The open end of a robot's wheel shaft needs a cover against paint and spray. It needn't be watertight, as the shaft is closed further in.

- Shaft: ends in a pilot 49.96 mm in diameter, which stands 4 mm out of the wheel disc's outer face. It is hollow, with a 38 mm bore.
- Wheel screws: eight M8 socket heads, 13 mm across, on an 84 mm circle. They go through the cover, then the disc, into the shaft.
- Room: the tyre's outer face lies 52 mm beyond the disc's outer face. Nothing may stand out past it, or it will catch on staging.
- Load: the screws' clamping force, and knocks.
- 48 a year.

The wheel screws already pass through this part, so they hold it and no further fixings are needed. It is turned from 6061-T6 from both ends, then drilled.

A 100 mm flange, 4 mm thick, lies under the eight screw heads. Its 50 mm bore fits over the shaft's 4 mm of pilot and centres the cap. The body starts at 66 mm diameter, which leaves 2.5 mm between it and the screw heads.

From there it narrows to a closed end, 48 mm above the disc and so 4 mm inside the tyre's outer face. The tapered form gives a knock little to catch on. The cap is hollow to save weight, with a 6 mm end and walls at least 6 mm thick.

CAD program (build123d, mm):

```python
"""Hub cap."""

from build123d import *

CLEAR = {3: 3.4, 4: 4.5, 5: 5.5, 6: 6.6, 8: 9, 10: 11, 12: 13.5, 16: 17.5}  # ISO 273 medium
EDGE = 0.5  # lead-in on turned edges
SPOKES = 8
HUB_PILOT = 50
HUB_PCD = 84
CAP_FLANGE, CAP_T, CAP_ROOT, CAP_TOP, CAP_H = 100, 4, 66, 44, 48
DOWN = (Align.CENTER, Align.CENTER, Align.MAX)
CUT = Mode.SUBTRACT


def section(points, edge=EDGE):
    """Half the section of a turned piece, from (diameter, z) points, with its square outside corners chamfered."""
    corners = [Vector(d / 2, z) for d, z in points]
    turns = [(b - a, b, c - b) for a, b, c in zip(corners[-1:] + corners, corners, corners[1:] + corners[:1])]
    sense = sum(p.cross(b).Z for p, b, _ in turns) < 0
    outline = []
    for p, b, q in turns:
        square = abs(p.dot(q)) < 1e-6 and (p.cross(q).Z > 0) == sense
        outline += [b - p.normalized() * edge, b + q.normalized() * edge] if edge and square and b.X > 0 and min(p.length, q.length) > 3 * edge else [b]
    return Plane.XZ * Face(Wire.make_polygon(outline))


def ring(pcd, count, z=0, start=0):
    """Places on a bolt circle."""
    return [Rot(0, 0, start + 360 * k / count) * Pos(pcd / 2, 0, z) for k in range(count)]


def drilled(places, d, depth):
    with Locations(*places):
        Cylinder(d / 2, depth, align=DOWN, mode=CUT)


with BuildPart() as cap:
    revolve(section([(HUB_PILOT, 0), (CAP_FLANGE, 0), (CAP_FLANGE, CAP_T), (CAP_ROOT, CAP_T), (CAP_ROOT, 20), (CAP_TOP + 4, 30), (CAP_TOP, CAP_H - 2), (CAP_TOP - 4, CAP_H), (0, CAP_H),
                     (0, CAP_H - 6), (32, CAP_H - 6), (32, 28), (HUB_PILOT, 18)]), Axis.Z)
    drilled(ring(HUB_PCD, SPOKES, CAP_T, 180 / SPOKES), CLEAR[8], CAP_T)

result = cap.part
```
